The transistors of a robot's elbow drive lose 5 W, and that heat has to get down into the aluminium deck below the board. 300 a year.

Datum: joint axis on the deck; radii in mm. The board's underside is at height 15. A soft pad, 2.6 mm thick when pressed, lies under the transistors, which sit between 232° and 326°.

Keep clear of:
- a brake star that turns within radius 27, its top at height 9, and its hub, radius 20.1 up to height 10.5;
- motor leads from a 7 mm hole at radius 38, 232°;
- at 300°, a standoff at radius 34 and an 8 mm pillar at radius 46;
- two plug pins that stick down through the board at radius 29.9, 264° ± 12.5°.

The deck has M3 threads, 5 mm deep, at radius 38, 248° and 317°. Nothing may reach beyond radius 48.

Five watts need a short metal path and a flat top. The bridge is a block of 6061-T6, 12.4 mm high, which fills the space between deck and pad. Across it the heat costs about 5 × 0.0124 / (160 × 0.0008) = 0.5 K.

In plan it is a 94° sector from radius 21.6 to 45. The brake star turns under its inner part, so the foot is cut back to radius 28.5 up to height 10. That leaves a shelf 2.4 mm thick, 1 mm above the star, and the pad is supported right up to the hub.

A 9.5 mm slot passes the standoff and the pillar. A round bite clears the motor leads, and two 4 mm holes take the plug's pins.

The two screws sit in 6 mm wells, on 5 mm of metal, so their heads stay below the pad and M3 × 10 fills the thread. The undercut and the wells lie on opposite faces, so it is milled from both sides.

The model, in build123d:

```python
"""Medium heat bridge."""

from collections import namedtuple
from dataclasses import dataclass
from math import cos, radians, sin
from build123d import *

@dataclass(frozen=True)
class Module:
    """One size of joint. Its origin is where the axis meets the side port's; +Z points to the cap and +X to the port."""

    name: str
    # outside
    radius: float
    wall: float
    seam: float  # origin to the output's coupling face
    port: float  # origin to the port's coupling face
    gap: float  # width of a seam
    rim: float  # height of the slanted rim on the axis
    slant: float
    crown: float  # height of the cap on the axis
    crown_slant: float
    crown_r: float
    skirt: float  # height of the cap's lip
    cap_r: float  # circle of the cap's screws
    angles: tuple  # of the cap's screws and the standoffs
    pillar: int  # length of the pillars under the cap's screws
    # coupling
    lip: float
    neck: float
    bore: float
    throat: float  # of a cast port
    root: float  # radius at the foot of its neck
    port_wall: float
    lip_t: float
    tooth_h: float
    tooth_w: float
    clamp_r: float
    clamp_seat: float
    clamp_screw: int
    # gear
    gear: int
    gear_d: float
    gear_l: float
    gear_pcd: float
    pitch_d: float
    spline_d: float
    spline_w: float
    spline_pcd: float
    screw: int
    screw_l: int
    thread_l: float  # in the housing
    plate: float
    shield: float
    # motor and shaft
    stator_d: float
    rotor_d: float
    stack: float
    winding: float
    deck_t: float
    shaft: float
    tip_d: float
    tube_d: float
    tube_end: float
    tube_bearing: int
    tube_bearing_d: float
    bearing: int
    bearing_d: float
    bearing_w: float
    seal_d: float
    seal_w: float
    cam_clip_t: float  # DIN 471, in front of the wave generator
    cam_groove: float
    lead_angle: float  # of the hole for the motor's leads
    # brake and electronics
    pin_r: float
    pin_angle: float
    star_arms: int
    post_r: float
    post: int
    board_r: float
    plug_r: float
    bundle: float  # of the wires in the cable tube
    disc_d: float  # disc springs of the brake's slip clutch, nested
    disc_t: float
    disc_force: int
    discs: int
    clip_t: float  # DIN 471
    clip_groove: float
    # ratings: the motor's N m per rms ampere, the drive's rms currents, degrees a second, the gear's repeated and momentary peaks, masses
    kt: float
    amps: float
    peak_amps: float
    speed: int
    gear_peak: int
    gear_limit: int
    gear_g: int
    motor_g: int

    mouth = property(lambda m: m.gap / 2 - m.seam)
    gear0 = property(lambda m: m.mouth + m.plate)
    gear1 = property(lambda m: m.gear0 + m.gear_l)
    spline1 = property(lambda m: m.gear0 + m.spline_w)
    shoulder = property(lambda m: m.gear1 + m.shield)
    ledge = property(lambda m: m.shoulder + 2 * m.screw)
    pilot_l = property(lambda m: m.thread_l + 2 * METRIC[m.screw].pitch)
    stack0 = property(lambda m: m.shoulder + 1 + m.winding)
    stack1 = property(lambda m: m.stack0 + m.stack)
    ceiling = property(lambda m: m.stack1 + m.winding + 1.5)
    deck = property(lambda m: m.ceiling + m.deck_t)
    boss = property(lambda m: m.ceiling + m.bearing_w + 1.5)
    board = property(lambda m: m.deck + BOARD_POST)
    wire_plate = property(lambda m: m.board + BOARD_T + m.post)
    well = property(lambda m: m.deck + m.pillar)
    sleeve_r = property(lambda m: m.stator_d / 2 + m.wall)
    boss_r = property(lambda m: m.bearing_d / 2 + 3)
    hub_r = property(lambda m: m.shaft / 2 + 2.5)
    clutch_r = property(lambda m: m.disc_d / 2 + 0.3)
    washer = property(lambda m: m.deck + STAR_Z - LINING_T - WASHER_T)
    clip_top = property(lambda m: m.washer - m.discs * m.disc_t - DISC_RISE)
    shaft_end = property(lambda m: m.deck + RING_Z + RING_T)
    tube_bore = property(lambda m: m.tube_end - 2 * CABLE_TUBE_WALL)
    rated = property(lambda m: round(m.kt * m.amps * RATIO * EFFICIENCY))
    peak = property(lambda m: round(m.kt * m.peak_amps * RATIO * EFFICIENCY))
    ring_r = property(lambda m: m.shaft / 2 + 6)
    lead_r = property(lambda m: m.stator_d / 2 - 6)
    cam_seat = property(lambda m: m.shaft - 1)
    cam_face = property(lambda m: m.gear0 + 2 + CAM_RECESS)
    cam_back = property(lambda m: m.spline1 - 1 + CAM_RECESS)
    flat = property(lambda m: m.shaft / 2 - 1)
    board_flat = property(lambda m: m.board_r - 6)
    tie_angle = property(lambda m: 14 if 0 in m.angles else 0)
    pin = property(lambda m: polar(m.pin_r, m.pin_angle))
    lead = property(lambda m: polar(m.lead_r, m.lead_angle))


LARGE = Module(
    "Large", radius=75.5, wall=4.5, seam=88, port=88, gap=14, rim=53, slant=19, crown=86, crown_slant=3, crown_r=60, skirt=2.2,
    cap_r=62, angles=(0, 72, 144, 216, 288), pillar=40,
    lip=63, neck=59, bore=55, throat=50, root=0.9, port_wall=8, lip_t=2.6, tooth_h=1.5, tooth_w=8,
    clamp_r=69, clamp_seat=8, clamp_screw=20,
    gear=32, gear_d=142, gear_l=42, gear_pcd=132, pitch_d=81, spline_d=110, spline_w=17, spline_pcd=100,
    screw=5, screw_l=40, thread_l=15, plate=8, shield=4,
    stator_d=100, rotor_d=59, stack=36, winding=7, deck_t=6, shaft=25, tip_d=22,
    tube_d=18, tube_end=15, tube_bearing=6702, tube_bearing_d=21, bearing=6805, bearing_d=37, bearing_w=7, seal_d=32, seal_w=4,
    cam_clip_t=1.2, cam_groove=22.9, lead_angle=232,
    pin_r=36, pin_angle=180, star_arms=6, post_r=44, post=20, board_r=62, plug_r=45, bundle=3.7,
    disc_d=46.5, disc_t=0.7, disc_force=190, discs=2, clip_t=1.5, clip_groove=28.6,
    kt=0.21, amps=21, peak_amps=24, speed=120, gear_peak=433, gear_limit=841, gear_g=3100, motor_g=1500)
MEDIUM = Module(
    "Medium", radius=58, wall=4, seam=63, port=66, gap=11, rim=33, slant=24, crown=63, crown_slant=7, crown_r=46, skirt=2.2,
    cap_r=46, angles=(60, 180, 300), pillar=30,
    lip=48, neck=45, bore=42.5, throat=38, root=0.8, port_wall=6, lip_t=2.1, tooth_h=1.2, tooth_w=6,
    clamp_r=52.7, clamp_seat=5, clamp_screw=12,
    gear=25, gear_d=110, gear_l=34, gear_pcd=102, pitch_d=64, spline_d=85, spline_w=14, spline_pcd=77,
    screw=4, screw_l=30, thread_l=10, plate=7, shield=3,
    stator_d=88, rotor_d=56, stack=17, winding=4.5, deck_t=5, shaft=20, tip_d=18,
    tube_d=14, tube_end=12, tube_bearing=6701, tube_bearing_d=18, bearing=6804, bearing_d=32, bearing_w=7, seal_d=26, seal_w=3,
    cam_clip_t=1.2, cam_groove=18, lead_angle=232,
    pin_r=29, pin_angle=210, star_arms=4, post_r=34, post=10, board_r=49, plug_r=35, bundle=2.7,
    disc_d=39.6, disc_t=0.5, disc_force=110, discs=2, clip_t=1.2, clip_groove=23.9,
    kt=0.14, amps=15, peak_amps=17, speed=180, gear_peak=204, gear_limit=369, gear_g=1440, motor_g=680)
COOLED = (LARGE, MEDIUM)  # their power stages lose 9 and 5 W, a wrist's under 1 W
RATIO, EFFICIENCY = 101, 0.75  # 200 and 202 teeth: flexspline fixed, circular spline out
PILLAR_ROOM = 9.5
CABLE_TUBE_WALL = 1
CAM_RECESS = 1.5
BOARD_POST = 15
BOARD_T = 1.6
STAR_Z = 7.5
DISC_RISE = 0.2
LINING_T = 0.5
WASHER_T = 0.8
RING_Z = 10.5
RING_T = 3
LEAD_ANGLE, LEAD_HOLE = 264, 7  # the motor's plug, and the hole for its leads
BRIDGE_H = 12.4
BRIDGE_SHELF = 2.4
BRIDGE_SWEEP = 94
BRIDGE_SCREWS, BRIDGE_SEAT, BRIDGE_WELL = (248, 317), 5, 6  # angles of its screws, height and bore of their seats
PLUG_ROOM_R, PLUG_ROOM_W, PLUG_PEGS, PEG_HOLE = 30.5, 20, [(29.2, -6.5), (29.2, 6.5)], 4  # for the pins of MR60 and MR30
Thread = namedtuple("Thread", "pitch core clear head counterbore key")
METRIC = {2: Thread(0.4, 1.6, 2.4, 3.8, 4, 1.5), 3: Thread(0.5, 2.5, 3.4, 5.5, 5.8, 2.5), 4: Thread(0.7, 3.3, 4.5, 7, 7.4, 3),
          5: Thread(0.8, 4.2, 5.5, 8.5, 9, 4), 6: Thread(1, 5, 6.6, 10, 11, 5), 8: Thread(1.25, 6.8, 9, 13, 14, 6), 10: Thread(1.5, 8.5, 11, 16, 17, 8)}
UP = (Align.CENTER, Align.CENTER, Align.MIN)
CUT = Mode.SUBTRACT


def polar(r, angle):
    return r * cos(radians(angle)), r * sin(radians(angle))


def on_top(z, points):
    return Locations(*[(x, y, z) for x, y in points])


def posts(m):
    return [polar(m.post_r, a) for a in m.angles]


def bridge_screws(m):
    return [polar(m.lead_r, a) for a in BRIDGE_SCREWS if m in COOLED]


def bridge_plan(m):
    """A sector under the board's transistors that leaves room for the motor's leads, a standoff and the pins of the motor's plug."""
    with BuildSketch() as plan:
        Circle(m.lead_r + 7)
        Polygon((0, 0), *[polar(2 * m.radius, m.lead_angle + BRIDGE_SWEEP * k / 2) for k in range(3)], align=None, mode=Mode.INTERSECT)
        Circle(m.clutch_r + 1.5, mode=CUT)
        with Locations(m.lead):
            Circle(LEAD_HOLE / 2 + 1, mode=CUT)
        SlotCenterPoint(polar(m.radius, m.angles[-1]), posts(m)[-1], PILLAR_ROOM, mode=CUT)
        with Locations(Rot(0, 0, LEAD_ANGLE)):
            if m is LARGE:
                RectangleRounded(2 * PLUG_ROOM_R, PLUG_ROOM_W, 3.5, mode=CUT)
            else:
                with Locations(*PLUG_PEGS):
                    Circle(PEG_HOLE / 2, mode=CUT)
    return plan.sketch


m = MEDIUM

with BuildPart() as bridge:
    extrude(bridge_plan(m), BRIDGE_H, (0, 0, 1))
    Cylinder(m.pin_r - 0.5, BRIDGE_H - BRIDGE_SHELF, align=UP, mode=CUT)
    with on_top(BRIDGE_H, bridge_screws(m)):
        CounterBoreHole(METRIC[3].clear / 2, BRIDGE_WELL / 2, BRIDGE_H - BRIDGE_SEAT)

result = bridge.part
```
